- Background: a turning tube in a mortar print head carries, from the top down, two ball bearings, this part and a toothed pulley. A nut under the pulley clamps them all against a shoulder.
- The tube is 40 mm in diameter here.
- From the lower bearing's underside to the pulley's upper face is 25 mm.
- The bearing's inner ring is 49 mm outside. The part must not touch the outer ring.
- It turns inside a fixed bore of 61 mm.
- The nut clamps with about 10 kN. The tube turns at 60 rpm.
- Moisture and cement can reach it.
- Six a year.

This is a plain ring, and its two end faces matter most: if they aren't parallel, the nut bends the tube and the bearings run tight. I turn it from hollow bar, which saves most of the drilling.

It is 25 mm long. The outside is 47 mm, so it presses on the inner ring alone and leaves 7 mm all round to the fixed bore. The bore is 40.1 mm, which slides over the tube by hand and still keeps the ring central. Each end of the bore has a small chamfer, so that it starts easily.

The ring's section is about 470 mm². Under 10 kN that is 21 MPa, so strength is no question. I choose stainless because rust here would lock the stack on the tube.

CAD program (build123d, mm):

```python
"""Pulley spacer, upright as on the tube. Its upper face, against the lower bearing's underside, is at z = -5."""

from collections import namedtuple
from functools import cache
from build123d import *

Turned = namedtuple("Turned", "outside bore")  # (diameter, z) from the lower end up
SPACER = Turned([(47, -30), (47, -5)], [(41, -30), (40.1, -29.5), (40.1, -5.5), (41, -5)])
SHAFT_SPACER = Turned([(32, -30), (32, -15)], [(26, -30), (25.1, -29.5), (25.1, -15.5), (26, -15)])


def revolved(profile, place=Location(), mode=Mode.ADD):
    """A closed profile of (diameter, z) about the z of a place."""
    with BuildSketch(Plane(place * Plane.XZ.location), mode=Mode.PRIVATE) as sketch:
        Polygon(*[(d / 2, z) for d, z in profile], align=None)
    revolve(sketch.sketch, Axis(place), mode=mode)


def turned(shape):
    bore = shape.bore or [(0, shape.outside[-1][1])]
    revolved(shape.outside + bore[::-1] + ([(0, shape.outside[0][1])] if bore[0][0] == 0 else []))


@cache
def make_spacer(which):
    with BuildPart() as p:
        turned({"pulley": SPACER, "shaft": SHAFT_SPACER}[which])
    return p.part


result = make_spacer('pulley')
```
